Please design the end stop for the guide rails under a 760 kg moving table. Limit switches and buffers stop the table in service. This part only keeps a guide block from running off its rail during assembly, or if everything else fails.

The rail is 34 mm wide and 29 mm high, with a waist of 25 mm at mid-height, which the block grips. It lies in a flat-bottomed seat, 38 mm wide, in a steel deck. From the rail's end the deck runs on for another 24 mm. An M8 thread stands in the seat on the rail's centreline, 12 mm from the rail's end.

Worst case: the drive pushes with its 16.1 kN peak, shared by four rails, so 4 kN along each. Each rail has a stop at both ends, four rails per machine: 96 a year.

The stop must fill the section that the block grips, so it is a plain block as wide as the rail, 34 mm. A guide block slides over the rail's waist of 25 mm and strikes the extra 4.5 mm on each side. The height of 30 mm covers the whole rail.

It is 24 mm long, from the rail's end to the deck's edge, which puts the M8 screw in its middle. Pushed with 4 kN at about 18 mm height, it would tip over its outer edge, 12 mm from the screw. That pulls the screw with 4 x 18/12 = 6 kN, less than a tightened M8 already holds.

The screw's head sits in a counterbore 15 mm wide and 11 mm deep. The block is milled in two set-ups from S235 and zinc plated.

The part in OpenSCAD (millimetres):

```openscad
// Rail stop.

$fn = 96;

GUIDE_W = 34;     // width of the size 35 guide
STOP_L = 24;
STOP_H = 30;
CLEAR = 9;        // M8 clearance hole
SINK_D = 15;      // M8 screw head
SINK_DEEP = 11;
eps = 0.01;

// Enters at the origin and goes down.
module counterbore(d, through, sink_d, deep) {
    translate([0, 0, -through - eps])
        cylinder(d = d, h = through + 2 * eps);
    translate([0, 0, -deep])
        cylinder(d = sink_d, h = deep + eps);
}

module rail_stop() {
    difference() {
        translate([-GUIDE_W / 2, -STOP_L / 2, 0])
            cube([GUIDE_W, STOP_L, STOP_H]);
        translate([0, 0, STOP_H])
            counterbore(CLEAR, STOP_H, SINK_D, SINK_DEEP);
    }
}

rail_stop();
```
